We need a clamp that presses an upright copper rod into its bed on a pole's support, so that the rod carries the pole and its current.

- Rod: 22 mm thick. It ends 17 mm below the clamp's centre.
- Support: a flat face with a half-round bed. The rod's centre line stands 1 mm in front of that face. Two M8 threads, 20 mm deep, lie 18 mm to each side of the rod.
- Room: in some places, insulating posts 24 mm thick pass beside the clamp, centred 32 mm to each side and 30 mm below its centre. On outer poles the rod and clamp are turned 10° about that centre, either way.
- Duty: 630 A, 20 kA for 4 s, and the jolts of 10,000 operations.
- The clamp is live at 12 kV in plain air.
- 3,600 a year, six per breaker.

One clamp has to fit upright and leaning rods, so it is symmetrical. It is a brass block of 64 × 34 × 18 mm, gravity die-cast, with bed and holes milled, then silvered for the current joint.

The bed is 10 mm deep for a rod of 11 mm radius. With the rod gripped, 2 mm stays open between clamp and support, so the bolts squeeze the rod and not the two faces. Above the rod, 8 mm of brass is left.

The corners have a radius of 15 mm. When the clamp is turned 10°, they pass the posts by about 2.5 mm; with 10 mm corners only 0.5 mm would remain.

An M8 × 40 bolt passes a 2 mm conical washer, 18 mm of clamp and the 2 mm gap. It then has 18 mm of thread, and ends inside the support. Bolt heads and the clamp's outer edges are rounded, the edges to 3 mm, to keep the field low.

The part in OpenSCAD (millimetres):

```openscad
// Rod clamp, laid flat: z = 0 is its face toward the support, 1 mm from the rod's centre line, and y runs up the rod from the clamp's centre.

$fn = 96;

CLEAR_8 = 9;  // ISO 273 clearance hole for M8
CAST_DRAFT = 2;
ROD_D = 22;
LIVE_EDGE = 3;  // radius on the edges of live metal
CLAMP_W = 64;
CLAMP_H = 34;
CLAMP_T = 18;
CLAMP_SCREWS = 36;
CLAMP_GAP = 1;
CLAMP_END_R = 15;

eps = 0.1;

// The rod's bed along y.
module rod_groove(z, start, end) {
    translate([0, start, z])
        rotate([-90, 0, 0])
            cylinder(d = ROD_D, h = end - start);
}

// One drafted corner post, with its top edge rounded.
module casting_corner() {
    steps = 22;
    arc_z = CLAMP_T - LIVE_EDGE;
    arc_x = CLAMP_END_R - arc_z * tan(CAST_DRAFT) - LIVE_EDGE / cos(CAST_DRAFT);

    rotate_extrude()
        polygon(concat(
            [[0, 0], [CLAMP_END_R, 0]],
            [for (i = [0 : steps])
                let (a = CAST_DRAFT + i * (90 - CAST_DRAFT) / steps)
                [arc_x + LIVE_EDGE * cos(a), arc_z + LIVE_EDGE * sin(a)]],
            [[0, CLAMP_T]]
        ));
}

module clamp_casting() {
    hull()
        for (x = [-1, 1], y = [-1, 1])
            translate([x * (CLAMP_W / 2 - CLAMP_END_R), y * (CLAMP_H / 2 - CLAMP_END_R), 0])
                casting_corner();
}

module clamp() {
    difference() {
        clamp_casting();
        rod_groove(-CLAMP_GAP, -CLAMP_H, CLAMP_H);
        for (x = [-1, 1])
            translate([x * CLAMP_SCREWS / 2, 0, -eps])
                cylinder(d = CLEAR_8, h = CLAMP_T + 2 * eps);
    }
}

clamp();
```
